A suspension arm on a warehouse robot rocks on this pin, 3° each way, dry, for the life of the machine.

Measure from the outer face of the fork that holds it. The fork's two lugs run from 0 to 16.3 mm and from 59.7 to 76 mm, bored 20 mm. Between them sits the arm's boss with two PTFE-lined bushes, 20 mm bore and 16.5 mm long, their middles 13.25 mm either side of centre. The load is up to 5 kN in normal driving. The pin goes in and out at the 0 end while the robot's shell is off; with the shell on, 12 mm is free there outside the fork. The far end has plenty of room for a retainer. It must not walk out either way, and must come out again for service. A set screw in the fork bears on it at 8 mm and keeps it from turning. 600 a year.

Bending decides first. Each lug carries 2.5 kN about 16.6 mm outside the middle of its bush, so the pin sees 41.5 Nm, and at 20 mm diameter 32 x 41,500/(π x 20³) = 53 MPa. The size is ample; the surface matters more, because dry bushes wear quickly on a soft or rough pin. So it is turned from 42CrMo4, hardened to 45 HRC and ground.

The shank is 19.96 mm, a sliding fit that can be pushed in by hand. A head 26 mm across and 4 mm thick stops it at the entry side, well within the 12 mm of room. At the far end a groove for a standard 20 mm circlip starts 0.4 mm beyond the fork, so the ring goes on without force. The shank runs 5 mm past the fork, which leaves a 3.3 mm shoulder behind the groove. The tip is chamfered to find the bushes.

The model, in CadQuery:

```python
"""Pivot pin. Its head bears at z = 0."""

import cadquery as cq

LEAD_IN = 0.5
PIN_D, PIN_PLAY, PIN_HEAD = 20, 0.04, (26, 4)
CLIP_GROOVE = 19
CLIP_SLOT = 1.3
SEAT_W = 76

head = (
    cq.Workplane("XY")
    .circle(PIN_HEAD[0] / 2)
    .extrude(-PIN_HEAD[1])
    .edges("%CIRCLE")
    .chamfer(LEAD_IN)
)

shank = (
    cq.Workplane("XY")
    .circle((PIN_D - PIN_PLAY) / 2)
    .extrude(SEAT_W + 5)
    .faces(">Z")
    .edges()
    .chamfer(LEAD_IN)
)

groove = (
    cq.Workplane("XY")
    .workplane(offset=SEAT_W + 0.4)
    .circle(PIN_D)
    .circle(CLIP_GROOVE / 2)
    .extrude(CLIP_SLOT)
)

pin = head.union(shank).cut(groove)

result = pin
```
